Closing the head of a hollow upright ram, 96 mm square, this part also holds the ends of its cables. Two blocks flank the ram, flush with its top: the left one is 15 mm thick, the right one 45 mm. From the ram's centre, their M6 threads lie 55.5 mm left and 70.5 mm right, 14 mm to front and back. The tool's hoses and three sensor leads with 10 mm plugs come up through the middle. A sensor distributor, 110 mm long with M4 screws 98 mm apart, goes on the rear edge, centred 45 mm to the right. A cable chain's bracket needs two M6 threads 81 mm to the right, 32 mm to front and back. A T-slot in the ram's back, open at the top, must be closed so that its nut can't leave. 150 a year; light loads.

A flat plate does all of this, so I mill it from 15 mm 6061-T6 and anodise it. It is 96 mm deep like the ram, and covers the T-slot's open end.

On the left it ends flush with the thin block. On the right it overhangs the thick one by 12 mm, to 105 mm from the centre. The distributor decides that: its outer screw lies at 94 mm, and a plate flush with the block would end at 93 mm.

A 40 mm hole in the middle passes the hoses and lets the plugs through one after another. It stays clear of the T-slot.

Four M6 screws with sunk heads hold the cap to the two blocks. The distributor's M4 threads lie in the rear edge, 10 mm up, and the chain bracket's threads go right through.

The model, in CadQuery:

```python
"""Ram cap."""

import cadquery as cq

M4_PITCH = 0.7
M6_CLEAR, M6_COUNTERBORE = 6.6, 11


def core_d(d, pitch):
    """The stock drill that goes before the tap."""
    return round(d - pitch + 0.01, 1)


def drill_depth(depth, pitch):
    """A blind thread is drilled three pitches deeper."""
    return depth + 3 * pitch


DIST_SCREWS_X = 98
RAM_SIDE = 96
LEFT_CLEAT_T = 15
RIGHT_CLEAT_T = 45
CAP_T, CAP_SCREW_Y, CAP_OVERHANG = 15, 14, 12
CAP_BORE, CAP_DIST_X, CAP_DIST_Z = 40, 45, 10
CAP_LEFT = -RAM_SIDE / 2 - LEFT_CLEAT_T
CAP_RIGHT = RAM_SIDE / 2 + RIGHT_CLEAT_T + CAP_OVERHANG
CAP_SCREWS = [(x, y) for x in (-(RAM_SIDE + LEFT_CLEAT_T) / 2, (RAM_SIDE + RIGHT_CLEAT_T) / 2)
              for y in (-CAP_SCREW_Y, CAP_SCREW_Y)]
CHAIN_BRACKET = [(CAP_RIGHT - 2 * CAP_OVERHANG, y) for y in (-32, 32)]
DISTRIBUTOR = [(CAP_DIST_Z, CAP_DIST_X + x) for x in (-DIST_SCREWS_X / 2, DIST_SCREWS_X / 2)]

cap = (
    cq.Workplane("XY")
    .moveTo((CAP_LEFT + CAP_RIGHT) / 2, 0)
    .rect(CAP_RIGHT - CAP_LEFT, RAM_SIDE)
    .moveTo(0, 0)
    .circle(CAP_BORE / 2)  # the tool's hoses enter the ram here, and the sensor leads leave it
    .extrude(CAP_T)
)

# cleat screws and chain bracket, from the top
cap = (
    cap.copyWorkplane(cq.Workplane("XY", origin=(0, 0, CAP_T)))
    .pushPoints(CAP_SCREWS)
    .cboreHole(M6_CLEAR, M6_COUNTERBORE, 7)
    .pushPoints(CHAIN_BRACKET)
    .hole(6)
)

# distributor, from the back
cap = (
    cap.copyWorkplane(cq.Workplane("ZX", origin=(0, RAM_SIDE / 2, 0)))
    .pushPoints(DISTRIBUTOR)
    .cboreHole(core_d(4, M4_PITCH), 4, 8.5, drill_depth(8.5, M4_PITCH))
)

result = cap
```
